A zoom camera tilts at the side of a robot's head in dusty rooms. It needs a cover that carries its window and the window's wiper.

- Datum: the tilt axis and the outer face of the plate that carries the camera. The plate reaches 88 mm ahead and 105 mm behind, and is 124 mm high.
- Four M4 posts, 80 mm tall, at 40 mm ahead and 84 mm behind, 41 mm up and down. A 0.8 mm foam gasket is to be squeezed to 0.5 mm.
- The camera looks forward, 45 mm out from the plate. Glass: 68 mm across, 3 mm thick, flush outside; 60 mm clear view.
- Wiper motor, inside: gearbox 23 x 12 x 16 mm, its 3 mm shaft 10 mm out and 44 mm below the axis, sealed by a 3 x 1 mm O-ring. Two M2 screws, 7.5 and 13.5 mm further out, also hold a 1 mm plate over the O-ring. The motor's round body, 12 mm across, runs from 27 to 53 mm out, its centre 13.5 mm behind the front and 41 mm below the axis.
- The blade sweeps the front.
- Keep within 100 mm of the plate.
- 100 a year.

This is a deep, thin cup, and milling it from block would turn most of the metal into chips. At 100 a year a sand casting in A356 needs only a pattern. Rim, post pads and window seat are then milled.

The outer side is 86.5 mm from the rim. Top, bottom and rear lean in by 8 mm over that depth, about 5°, which lets the pattern leave the sand. The front stays flat for the wiper and has no such slope, so the pattern is set tipped in the mould and drawn 2° toward the rear. That gives the front 2° and leaves the rear 3°. Walls are 4.5 mm, and the front is 6 mm or more, so a 3 mm recess for the glass still leaves a ledge behind it. The opening is 62 mm.

Countersunk M4 screws go in from the outer side. Inside, four pads meet the posts 79.5 mm from the rim. The posts set the 0.5 mm gap, so overtightening can't crush the foam.

For the wiper motor a pocket is milled into the front wall, down to 4.5 mm, with a small counterbore outside for the O-ring. The pocket ends 28 mm from the rim. Beyond it the motor's round body would come within 0.1 mm of the raw cast wall, which varies by more than that, so the motor might not seat. A 15 mm bore on that body's centre line, sunk to 54 mm from the rim, therefore clears the body by 1.5 mm. This leaves 6 mm of wall.

CAD program (build123d, mm):

```python
"""Camera shell.

z runs outward along the tilt axis; z = 0 is the rim, 0.5 off the plate's outer face. x points to the rear, y up.
POD_X (the plate's inner face), WINDOW_X and WIPER_X count from the middle of the head.
"""

import functools
import math
from build123d import *

def grid(x, y, x0=0, y0=0):
    """Four points at +-x, +-y from (x0, y0)."""
    return [(x0 + i * x, y0 + j * y) for i in (-1, 1) for j in (-1, 1)]


CLEAR = {2: 2.4, 3: 3.4, 4: 4.5, 5: 5.5, 6: 6.6, 8: 9}
SINK = 2.24  # ISO 10642 head, in thread diameters
LEAD_IN = 0.5
SIDES = (-1, 1)
UP = (0, 0, 1)
LEFT = (-1, 0, 0)
POD_X, POD_PLATE_T, POD_W, POD_R, POD_EDGE = 71, 8, 95, 7, 6
POD_FRONT, POD_REAR, POD_H, POD_TAPER = 88, 105, 124, 8
POD_SEAM, POD_SEAM_INSET = (1, 0.5), 9  # width and depth of the lines along the top and bottom of the front
WINDOW_X, WINDOW_D, WINDOW_T, WINDOW_CLEAR = 124, 68, 3, 62
WIPER_X = 89
WIPER_Z = -44
WIPER_MOTOR_SCREWS = [(7.5, 0), (13.5, 0)]
GASKET_GAP = 0.5
POD_WALL, POD_FRONT_WALL, POD_SCREWS, POD_POST, POD_PAD = 4.5, 6, grid(62, 41, 22), 80, 11
WIPER_GEARBOX = (16, 12, 23)
WIPER_SEAT = 4.5
WIPER_SHAFT_D = 3
WIPER_GLAND = (4.7, 1.2)
WIPER_ROOM_DEPTH = WIPER_GEARBOX[2] + 5
WIPER_BODY_AT, WIPER_BODY_BORE = (13.5 - POD_FRONT, -41), (15, 54)  # centre line of the motor's round body; diameter of its bore, and depth from the rim
RIM_Z = POD_PLATE_T + GASKET_GAP
SHELL_H = POD_W - RIM_Z
POD_PAD_Z = POD_POST - GASKET_GAP  # from the shell's rim
UNDER = (Align.CENTER, Align.CENTER, Align.MAX)


def spot(point, up=UP, along=None):
    """A place whose z points `up` and whose x points `along`."""
    return Plane(origin=point, x_dir=along, z_dir=up).location


def spots(points, z=0, up=UP, at=(0, 0)):
    """Places at the points (x, y) of a level face."""
    return [spot((at[0] + x, at[1] + y, z), up) for x, y in points]


def within(frames, places):
    """Each of the places in each of the frames."""
    return [frame * place for frame in frames for place in places]


def drill(places, d, depth):
    with Locations(*places):
        Cylinder(d / 2, depth, align=UNDER, mode=Mode.SUBTRACT)


def countersink(places, m, depth):
    """A clearance hole for an ISO 10642 screw."""
    drill(places, CLEAR[m], depth)
    with Locations(*places):
        Cone(m / 2, SINK * m / 2, (SINK - 1) * m / 2, align=UNDER, mode=Mode.SUBTRACT)


def seat(places, d, depth):
    """A bore with a lead-in."""
    drill(places, d, depth)
    with Locations(*places):
        Cone(d / 2 - LEAD_IN, d / 2 + LEAD_IN, 2 * LEAD_IN, align=UNDER, mode=Mode.SUBTRACT)


def key_slot(place, length, width, depth):
    """A round-ended keyway, cut down from the place along its x."""
    with BuildSketch(Plane(place)) as slot:
        SlotOverall(length, width)
    extrude(slot.sketch, amount=-depth, mode=Mode.SUBTRACT)


def pod_section(z, front, rear, height, r):
    with BuildSketch(Plane.XY.offset(z)) as section:
        with Locations(((rear - front) / 2, 0)):
            RectangleRounded(front + rear, height, r)
    return section.sketch


@functools.cache
def shell_casting(stock=0):
    """A tapered cup whose rim is z = 0, with `stock` on the rim and half as much on the pads for the posts."""
    lean, draft, depth = POD_TAPER / SHELL_H, math.tan(math.radians(1.5)), SHELL_H - POD_WALL
    outer = lambda z: pod_section(z, POD_FRONT, POD_REAR - lean * z, POD_H - 2 * lean * z, POD_R)
    inner = lambda z: pod_section(z, POD_FRONT - POD_FRONT_WALL - draft * z, POD_REAR - POD_WALL - lean * z, POD_H - 2 * (POD_WALL + lean * z), POD_R - 2)
    with BuildPart() as room:
        loft([inner(-stock - 1), inner(depth)], ruled=True)
        fillet(room.edges().group_by(Axis.Z)[-1], 3)
        with Locations(*spots(POD_SCREWS, depth)):
            Cone(POD_PAD / 2 - 0.2, POD_PAD / 2, depth - POD_PAD_Z + stock / 2, align=UNDER, mode=Mode.SUBTRACT)
    with BuildPart() as shell:
        loft([outer(-stock), outer(SHELL_H)], ruled=True)
        fillet(shell.edges().group_by(Axis.Z)[-1], POD_EDGE)
        add(room.part, mode=Mode.SUBTRACT)
    return shell.part


WINDOW_PLACE = spot((-POD_FRONT, 0, WINDOW_X - POD_X - RIM_Z), LEFT, UP)
WIPER_PLACE = spot((-POD_FRONT, WIPER_Z, WIPER_X - POD_X - RIM_Z), LEFT, UP)  # its x points outward, its y up
POD_SEAMS = [[Vector(-POD_FRONT, s * (POD_H / 2 - POD_SEAM_INSET - POD_TAPER * z / SHELL_H), z) for z in (-1, SHELL_H)] for s in SIDES]


def pod_shell():
    add(shell_casting())
    seat([WINDOW_PLACE], WINDOW_D + 0.2, WINDOW_T)
    drill([WINDOW_PLACE], WINDOW_CLEAR, 2 * POD_FRONT_WALL)
    for start, end in POD_SEAMS:
        key_slot(spot((start + end) / 2, LEFT, end - start), (end - start).length + POD_SEAM[0], *POD_SEAM)
    countersink(spots(POD_SCREWS, SHELL_H), 4, SHELL_H - POD_PAD_Z)  # in the outer side


def wiper_room():
    """The wiper motor's seat on the front wall."""
    with BuildSketch() as plan:
        with Locations((WIPER_SEAT - POD_FRONT, WIPER_Z)):
            RectangleRounded(12, WIPER_GEARBOX[1] + 7, 3.2, align=(Align.MIN, Align.CENTER))
    return plan.sketch


with BuildPart() as shell:
    pod_shell()
    extrude(wiper_room(), amount=WIPER_ROOM_DEPTH, mode=Mode.SUBTRACT)
    drill(spots([WIPER_BODY_AT], WIPER_BODY_BORE[1]), *WIPER_BODY_BORE)  # clears the motor's round body of the raw cast wall
    drill([WIPER_PLACE], WIPER_SHAFT_D + 0.2, WIPER_SEAT)
    drill([WIPER_PLACE], *WIPER_GLAND)  # for the shaft's O-ring
    drill(within([WIPER_PLACE], spots(WIPER_MOTOR_SCREWS)), CLEAR[2], WIPER_SEAT)

result = shell.part
```
